- Keeps grease in and coolant out where a 23 mm drive shaft leaves the back of a tool holder.
- Datum: end face of the holder's round pilot, + outward.
- Pilot: 47 bore with a 1.5 mm lead-in; four M3 threads on a 54 circle, at 45° and every 90°.
- It goes into a turret bore of 60 H7 with the pilot; 15 mm is free beyond the datum. The holder points radially out of the turret, so its back faces up at the lowest station.
- Inside, a circlip on the shaft turns from -15.3 inwards; stay clear of it.
- Lip seal to carry: 23 x 35 x 7.
- The shaft runs at 6,000 rpm. No cutting load reaches this part.
- Splash from outside must not stand against the seal, whichever way the turret has turned.
- 1,000 a year.

With no load to carry, plain C45 is enough, turned from bar, drilled and blackened. The flange is 59.8 across, so it follows the pilot into the 60 bore, and 5 thick.

A 46.98 spigot centres the seal on the shaft. It ends 11.5 inside, 3.8 mm short of the circlip, and carries an O-ring groove. The seal's seat is at its inner end.

Outside the seal lies a 32 mm chamber, closed by a lip of 23.6 bore that leaves 0.3 mm round the shaft. Drains can't clear what passes this gap at every station. A radial hole would open against the turret's bore, and one that slants 60 degrees from the axis climbs when the holder points down: coolant would stand 8 mm deep on the seal before it spilled over the flange's rim. As the pilot closes the way down, coolant caught in the bore would even run in through such a hole.

So the cover has no drains, and a bought V-ring closes the gap from outside: type A, NBR, for shafts of 21 to 24. It is pushed onto the shaft once the cover is screwed down, turns with the shaft and runs on the cover's end face, which is turned to Ra 0.8. Coolant that stands on the V-ring presses its lip onto that face. The shaft's surface runs at 7.2 m/s, and such rings need a backing only from 8. A third of the chamber is filled with grease, so that the seal's lip doesn't run dry. The V-ring wears, and is changed with the seal.

The whole cover stands 7.5 mm out. The V-ring is set 6 wide, which makes 13.5 of the 15 mm that is free.

The part in CadQuery (millimetres):

```python
"""Rear cover."""

import cadquery as cq
from math import cos, dist, radians, sin

EDGE = 0.5
BREAK = 0.3
G6 = -0.02
REAR_OD = 47  # the pilot's bore
REAR_SEAL_OD = 35
SEAL_W = 7
COVER_D, COVER_T, COVER_BOSS_D, COVER_H, COVER_BORE = 59.8, 5, 48, 7.5, 23.6  # a V-ring on the shaft runs on the boss's end face
COVER_CIRCLE = 54
COVER_HOLE_D = 3.4
COVER_ANGLES = (45, 135, 225, 315)
COVER_SEAL_Z, CHAMBER_D = -4.5, 32  # its seal goes on heel first, over a sleeve on the shaft's end


def polar(diameter, angles):
    return [(diameter / 2 * cos(radians(a)), diameter / 2 * sin(radians(a))) for a in angles]


COVER_SCREWS = polar(COVER_CIRCLE, COVER_ANGLES)
COVER_OUT = [(REAR_OD + G6, COVER_SEAL_Z - SEAL_W, EDGE), (REAR_OD + G6, 0), (COVER_D, 0, BREAK),
             (COVER_D, COVER_T, BREAK), (COVER_BOSS_D, COVER_T), (COVER_BOSS_D, COVER_H, EDGE)]
COVER_IN = [(REAR_SEAL_OD, COVER_SEAL_Z - SEAL_W, EDGE), (REAR_SEAL_OD, COVER_SEAL_Z), (CHAMBER_D, COVER_SEAL_Z),
            (CHAMBER_D, COVER_T), (COVER_BORE, COVER_T), (COVER_BORE, COVER_H)]
COVER_GROOVE = (44.6, -9.5, 2.1)


def chamfered(outline):
    """The (radius, z) corners of an outline, with its chamfers cut."""
    corners = [(d / 2, z) for d, z, *_ in outline]
    points = []
    for i, (r, z) in enumerate(corners):
        if len(outline[i]) == 2:
            points.append((r, z))
            continue
        for other in (corners[i - 1], corners[(i + 1) % len(corners)]):
            share = outline[i][2] / dist((r, z), other)
            points.append((r + (other[0] - r) * share, z + (other[1] - z) * share))
    return points


def revolved(points):
    """The solid of a closed (radius, z) profile turned about the Z axis."""
    return cq.Workplane("XZ").polyline(points).close().revolve(360, (0, 0, 0), (0, 1, 0))


cover = revolved(chamfered(COVER_OUT + COVER_IN[::-1]))

root, groove_z, groove_w = COVER_GROOVE
cover = cover.cut(
    cq.Workplane("XY", origin=(0, 0, groove_z)).circle(REAR_OD / 2).circle(root / 2).extrude(groove_w)
)

cover = cover.cut(cq.Workplane("XY").pushPoints(COVER_SCREWS).circle(COVER_HOLE_D / 2).extrude(COVER_T))

result = cover
```
